Two racks, one on each side, turn this pinion and it turns an aluminium table; 20.1 mm of rack must give 180 degrees, and a stop blow puts 5.6 N·m, 875 N at the pitch line, through one rack. With heights from the pinion's lower end, the racks (module 0.8, 20 degrees, up to 9.6 mm wide at the reference line, which lies 6.72 from the axis) are centred at 11, a 10 mm bearing bore lies from -0.7 to 4.3 and must slide under preload, and an M2.5 screw clamps a 6 mm spigot to the end. The table, whose hub has a 14.5 mm bore below a ledge at 26 and a splined hole (11.7 to 15.2 mm) up to its face at 32.9, receives the pinion from above and must be held down by it; make 600 a year.

Rack travel of 20.1 mm in half a turn fixes a pitch radius of 6.4 mm, which is 16 teeth of module 0.8. A profile shift of 0.4 prevents undercut and thickens the roots.

The part is turned from 42CrMo4, hobbed, and hardened where the racks run. At 875 N on about 9 mm of face the root sees roughly 315 MPa.

One set of teeth does both jobs. The top 6.9 mm keeps its full 15.04 mm and full tooth thickness: this head presses into the table and lands on the ledge, so the table cannot lift off. Below it the tips are ground to 14.1 mm and the teeth are 0.08 thinner, so they slip through spline and hub. That also supplies the backlash and leaves a contact ratio of 1.23.

The journal is 9.995 mm, so the bearing ring slides, and is ground in one holding with the tips. The end is tapped M2.5, 7.2 deep.

CAD program (CadQuery, mm):

```python
"""Pinion. Its lower end, from which the brief gives heights, is at z = 2."""

from math import acos, cos, degrees, hypot, pi, radians, sin, tan
import cadquery as cq

DRILL_POINT = 118
M2_5 = (2.5, 0.45, 2.05)
BODY_H = 31.75
LEAD_IN = 0.3
RECESS_Z = 28
LOWER_BEARING = (10, 19, 5, 12.9)  # 6800
TABLE_RIM = 2.8
TABLE_GAP = 0.35
TABLE_Z = BODY_H + TABLE_GAP
HEIGHT = TABLE_Z + TABLE_RIM
MODULE = 0.8
TEETH = 16
PRESSURE_ANGLE = 20
SHIFT = 0.4
BACKLASH = 0.08  # taken off the pinion below its head, so that this part slips through the table's spline
PITCH_R = MODULE * TEETH / 2
TIP_R = PITCH_R + MODULE * (1 + SHIFT)
ROOT_R = PITCH_R - MODULE * (1.25 - SHIFT)
ROOT_FILLET = 0.3 * MODULE
HEAD_Z = RECESS_Z
STUB_D = 14.1  # over the teeth below the head: contact ratio 1.23
TEETH_Z = 7.4
TEETH_LEAD = 1.2
JOURNAL_D = LOWER_BEARING[0] - 0.005  # h5: the ring slides under the preload
JOURNAL_Z = 2
JOURNAL_RELIEF = (9.4, 0.9)  # diameter, width
PINION_TAP_DEPTH = 7.2
PINION_DRILL_DEPTH = 8.7
WASHER_HOLE = 2.9


def point_length(d):
    """Length of a twist drill's point."""
    return d / 2 / tan(radians(DRILL_POINT / 2))


def half_section(*corners):
    """Half of a round piece's section, from (diameter, z) corners."""
    return cq.Workplane("XZ").polyline([(d / 2, z) for d, z in corners]).close()


def drilling(z, d, depth):
    """The room that a twist drill leaves, going up from z, full size to `depth`."""
    section = half_section((0, z), (d, z), (d, z + depth), (0, z + depth + point_length(d)))
    return section.revolve(360, (0, 0), (0, 1))


def flank(inner_r, outer_r, thinner=0):
    """Radius and half angle of points up one involute flank of the pinion."""
    alpha = radians(PRESSURE_ANGLE)
    base_r = PITCH_R * cos(alpha)
    at_base = (MODULE * (pi / 2 + 2 * SHIFT * tan(alpha)) - thinner) / (2 * PITCH_R) + tan(alpha) - alpha
    points = [(inner_r, degrees(at_base))]
    for share in (0, 0.15, 0.35, 0.55, 0.8, 1):
        r = base_r + share * (outer_r - base_r)
        roll = acos(base_r / r)
        points.append((r, degrees(at_base - tan(roll) + roll)))
    return points


def polar(r, angle):
    return r * cos(radians(angle)), r * sin(radians(angle))


def tooth_gap(thinner, bottom, top):
    """One gap of the pinion, as the hob leaves it."""
    side = flank(ROOT_R, TIP_R + 0.3, thinner)
    rising = [polar(r, a) for r, a in side]
    falling = [polar(r, 360 / TEETH - a) for r, a in side]
    return (
        cq.Workplane("XY", origin=(0, 0, bottom))
        .moveTo(*rising[0])
        .lineTo(*rising[1])
        .spline(rising[2:], includeCurrent=True)
        .lineTo(*falling[-1])
        .spline(falling[-2:0:-1], includeCurrent=True)
        .lineTo(*falling[0])
        .threePointArc(polar(ROOT_R, 180 / TEETH), rising[0])
        .close()
        .extrude(top - bottom)
        .edges("|Z")
        .filter(lambda e: hypot(e.Center().x, e.Center().y) < ROOT_R + 0.01)
        .fillet(ROOT_FILLET)
    )


relief_d, relief_w = JOURNAL_RELIEF
pinion = half_section(
    (0, JOURNAL_Z), (JOURNAL_D - 2 * LEAD_IN, JOURNAL_Z), (JOURNAL_D, JOURNAL_Z + LEAD_IN),
    (JOURNAL_D, TEETH_Z - relief_w), (relief_d, TEETH_Z - relief_w), (relief_d, TEETH_Z),
    (STUB_D - 2 * TEETH_LEAD, TEETH_Z), (STUB_D, TEETH_Z + TEETH_LEAD), (STUB_D, HEAD_Z),
    (2 * TIP_R, HEAD_Z), (2 * TIP_R, HEIGHT), (0, HEIGHT),
).revolve(360, (0, 0), (0, 1))

for gap in (tooth_gap(BACKLASH, TEETH_Z, HEAD_Z), tooth_gap(0, HEAD_Z, HEIGHT)):
    for i in range(TEETH):
        pinion = pinion.cut(gap.rotate((0, 0, 0), (0, 0, 1), i * 360 / TEETH))

pinion = (
    pinion.cut(drilling(JOURNAL_Z, M2_5[2], PINION_DRILL_DEPTH))
    .faces("<Z")
    .workplane(origin=(0, 0, JOURNAL_Z))
    .cskHole(M2_5[0], WASHER_HOLE, 90, PINION_TAP_DEPTH)
)

result = pinion
```
